This fixed shaft carries a robot's hub-motor wheel. Distances run outwards from the outer face of the carrier, a rolled plate nominally 20 mm thick, which clamps the shaft in a seat 14.1 mm wide and 12 mm high. Outside it follow a lip seal for 15 mm at 7 to 14, a 6002 bearing at 15 to 24, a stator of 17 mm bore at 29 to 50 with a 5 × 5 × 16 key, a 0.8 mm wave washer, and a 6001 bearing at 55 to 63. Seal and inner bearing go on from the carrier's end, and the bearings' inner rings slide on. A 5 mm motor lead enters at that end; its three 1.4 mm phase wires and a flat sensor cable must come out between 24 and 29, on opposite sides, each through a glued-in nylon bush of 3.45 mm outside and 3.1 mm bore that keeps them off the steel. The tyre loads the shaft at 43, with shocks of 800 N, and the motor reacts with 10 N m. 2,000 a year.

The section at the carrier's face decides. There the shaft is 14 mm round with two flats 12 mm apart and a 7 mm bore, 228 mm³. A shock gives 800 × 43 / 228 = 151 MPa, under half the yield of C45.

The flats take the motor's torque. They are 21.3 mm long, so a plate rolled a little thick still fits, and their outer shoulder places the wheel. The 14 mm neck lets seal and bearing pass.

A 20 mm collar between bearing and stator locates both. Two 3.5 mm cross holes in it let the wires out, one for the phases and one for the sensors, with flared mouths. The bore ends at the collar, so the metal under the keyway is solid.

The shaft is turned from both ends, then flats, keyway and holes are milled. The three seats are ground in one holding, so they run true to each other, and the part is blackened.

CAD program (CadQuery, mm):

```python
"""Axle. z runs outwards from a plane 19 mm outside the carrier's outer face, and y is up."""

import math
import cadquery as cq

WHEEL_X = 159
DRUM_FLOOR = 36
LID_SPIGOT = 5
INNER_BEARING = (15, 32, 9)
OUTER_BEARING = (12, 28, 8)
STACK_FROM = 10
STACK_L = 21
STATOR_BORE = 17
AXLE_END, AXLE_COLLAR_D, AXLE_BORE, AXLE_FLATS = -43, 20, 7, 12
FLATS_L, FLATS_PLAY = 21.3, 0.15  # their outer shoulder places the wheel; the inner one leaves room for the carrier's plate as rolled
AXLE_NECK_D, AXLE_NECK_TO, SEAL_RAMP = 14, -17, 2  # seal and bearing pass clear over the flats
WAVE_WASHER = (18, 12.2, 0.2, 0.8)  # outside, inside, sheet, working height
KEY, KEY_DEPTH = (5, 16), 3  # DIN 6885
LEAD_HOLE_D = 3.5
LEAD_MOUTH_D = 4.5
SLIP = 0.015
GLUE = 0.05
POST_X = 130
CARRIER_T = 20
SIDES = (-1, 1)

COLLAR_FROM, AXLE_TIP = LID_SPIGOT, DRUM_FLOOR + OUTER_BEARING[2]
CARRIER_AT = POST_X - WHEEL_X
FLATS_AT = CARRIER_AT + CARRIER_T / 2 + FLATS_PLAY - FLATS_L / 2
KEY_AT, LEAD_HOLE_AT = STACK_FROM + STACK_L / 2, (COLLAR_FROM + STACK_FROM) / 2


def chamfered(corners):
    """A stepped lathe profile of (r, z), or (r, z, size) where the corner is broken at 45 degrees."""
    points = []
    for before, c, after in zip(corners[-1:] + corners, corners, corners[1:] + corners[:1]):
        points += [tuple(c[i] + c[2] * (o[i] - c[i]) / math.dist(o[:2], c[:2]) for i in (0, 1)) for o in (before, after)] if len(c) > 2 else [c]
    return points


AXLE_R = [INNER_BEARING[0] / 2 - SLIP, (STATOR_BORE - GLUE) / 2, (OUTER_BEARING[0] - SLIP) / 2]
WAVE_SEAT = DRUM_FLOOR - WAVE_WASHER[3]
AXLE = [(0, AXLE_END), (AXLE_NECK_D / 2, AXLE_END, 1), (AXLE_NECK_D / 2, AXLE_NECK_TO), (AXLE_R[0], AXLE_NECK_TO + SEAL_RAMP), (AXLE_R[0], COLLAR_FROM), (AXLE_COLLAR_D / 2, COLLAR_FROM),
        (AXLE_COLLAR_D / 2, STACK_FROM), (AXLE_R[1], STACK_FROM), (AXLE_R[1], WAVE_SEAT, 0.5), (AXLE_R[2], WAVE_SEAT), (AXLE_R[2], AXLE_TIP, 0.5), (0, AXLE_TIP)]

axle = cq.Workplane("XZ").polyline(chamfered(AXLE)).close().revolve(360, (0, 0), (0, 1))

bore = cq.Workplane("XY", origin=(0, 0, AXLE_END)).circle(AXLE_BORE / 2).extrude(STACK_FROM - AXLE_END)
flats = (  # the carrier and its cap lie between their shoulders
    cq.Workplane("XY", origin=(0, 0, FLATS_AT))
    .pushPoints([(0, side * AXLE_FLATS) for side in SIDES])
    .box(AXLE_COLLAR_D, AXLE_FLATS, FLATS_L)
)
keyway = (
    cq.Workplane("ZX", origin=(0, STATOR_BORE / 2 - KEY_DEPTH, KEY_AT))
    .slot2D(KEY[1], KEY[0])
    .extrude(KEY[0])
)
axle = axle.cut(bore).cut(flats).cut(keyway)

# the phases leave below, the sensors' cores above
for plane, side in zip(("XZ", "ZX"), SIDES):
    mouth = cq.Workplane(plane, origin=(0, side * AXLE_COLLAR_D / 2, LEAD_HOLE_AT))
    axle = axle.copyWorkplane(mouth).cskHole(LEAD_HOLE_D, LEAD_MOUTH_D, 90, depth=AXLE_COLLAR_D / 2)

result = axle
```
